- Middle body of a servo motor: holds the stator, carries its heat away and joins two end castings 112 mm apart.
- Datum: front end face. Angles run anticlockwise seen from behind, top at 90°.
- Stator stack: 62.1 mm outside, from 22.5 to 57.5 mm, gripped against 3.5 N m when 70 K above room temperature. It enters from the front.
- Front casting: spigot 62.46 mm, 5.5 mm long. Rear casting: spigot 60.96 mm, 6 mm long. Both carry O-rings.
- Four M4 screws run through at radius 35 mm, 56°, 146°, 236° and 326°, 1.5 kN each.
- 5 mm dowels, held in this part, at radius 35 mm: front at 123°, rear at 303°.
- A straight 4 mm hex key passes outside on each diagonal, 37.5 or 41 mm from the axis.
- Motors stand at 80 mm pitch; washdown. 10,000 a year.

Everything outside the bore runs straight from end to end: screw holes, key channels and walls. That suits an extrusion, in 6063-T6, which also conducts heat well. The profile brings the eight 4.3 mm holes with it, so only the two dowel holes are drilled.

The bore is cut in three steps. The front is 62.5 mm for the spigot and lets the stack pass freely. The middle is 62 mm, 0.1 mm under the stack. At 150 °C it grows by about 0.19 mm, so the stack drops in. The rear is 61 mm, and its 0.5 mm shoulder stops the stack at 57.5 mm.

The wall is 3.25 mm at its thinnest flat, over the front bore. Only 1.6 mm remains between that bore and each screw hole. The corner channels clear the key on both circles.

The model, in CadQuery:

```python
"""Housing."""

from math import cos, radians, sin
import cadquery as cq

HOUSING_Z, HOUSING_L = 20.5, 112
BODY_H = 69
CROWN = (35.7, 0, 45)
SHOULDER = (32.2, 23.3, 1.5)
CHANNEL = (23.9, 24.3, 2.5)  # a straight 4 mm key lies in it on either bolt circle
EAVE = (24.4, 31.2, 1.5)
TOP_EDGE = (18.5, BODY_H / 2, 4)
TIE_R, TIE_ANGLES = 35, (56, 146, 236, 326)
TIE_HOLE_D = 4.3
FRONT_SPIGOT_D = 62.5
REAR_SPIGOT_D = 61
DOWEL_D = 5
DOWEL_DEPTH = 5.5
DOWEL_FIT = 0.02
DOWEL_DRILL_D, DOWEL_DRILL_DEPTH = 4.8, 6.1
FREE_LOBE_SHIFT = 1
STACK_Z, SHEET_T, SHEETS = 43, 0.5, 70
STACK_L = SHEETS * SHEET_T
STATOR_D = 62


def polar(r, angle):
    return r * cos(radians(angle)), r * sin(radians(angle))


def outline(corners):
    """A sketch through corners (x, y, radius)."""
    points = [(x, y) for x, y, _ in corners]
    sketch = cq.Sketch().polygon([*points, points[0]])
    for x, y, radius in corners:
        corner = cq.selectors.NearestToPointSelector((x, y, 0))
        sketch = sketch.reset().vertices(corner).fillet(radius)
    return sketch.reset()


def four_ways(quarter):
    """The corners of the first quadrant, from the crown up, mirrored all round."""
    half = [CROWN, *quarter, *[(-x, y, r) for x, y, r in quarter[::-1]]]
    return half + [(-x, -y, r) for x, y, r in half]


BODY = four_ways([SHOULDER, CHANNEL, EAVE, TOP_EDGE])
TIES = [polar(TIE_R, a) for a in TIE_ANGLES]
FREE_LOBES = [polar(TIE_R, 180 - a - FREE_LOBE_SHIFT) for a in TIE_ANGLES]
FRONT_DOWEL, REAR_DOWEL = FREE_LOBES[::2]


def dowel_hole(fit):
    """Drilled flat and reamed, down from z = 0."""
    drilled = cq.Workplane("XY").circle(DOWEL_DRILL_D / 2).extrude(-DOWEL_DRILL_DEPTH)
    reamed = cq.Workplane("XY").circle((DOWEL_D + fit) / 2).extrude(-DOWEL_DEPTH)
    return drilled.union(reamed)


STACK_FRONT, STACK_REAR = STACK_Z - HOUSING_Z, STACK_Z + STACK_L - HOUSING_Z
HOUSING_BORE = [
    (FRONT_SPIGOT_D / 2 + 0.35, 0), (FRONT_SPIGOT_D / 2, 1), (FRONT_SPIGOT_D / 2, STACK_FRONT - 2),
    (STATOR_D / 2, STACK_FRONT - 1), (STATOR_D / 2, STACK_REAR), (REAR_SPIGOT_D / 2, STACK_REAR),
    (REAR_SPIGOT_D / 2, HOUSING_L - 1), (REAR_SPIGOT_D / 2 + 0.35, HOUSING_L),
]

bore = (
    cq.Workplane("XZ")
    .polyline([(0, 0), *HOUSING_BORE, (0, HOUSING_L)])
    .close()
    .revolve(360, (0, 0), (0, 1))
)
dowel = dowel_hole(-DOWEL_FIT)

housing = (
    cq.Workplane("XY")
    .placeSketch(outline(BODY))
    .extrude(HOUSING_L)
    .cut(
        cq.Workplane("XY")
        .pushPoints(TIES + FREE_LOBES)
        .circle(TIE_HOLE_D / 2)
        .extrude(HOUSING_L)
    )
    .cut(bore)
    .cut(dowel.rotate((0, 0, 0), (1, 0, 0), 180).translate((*FRONT_DOWEL, 0)))
    .cut(dowel.translate((*REAR_DOWEL, HOUSING_L)))
)

result = housing
```
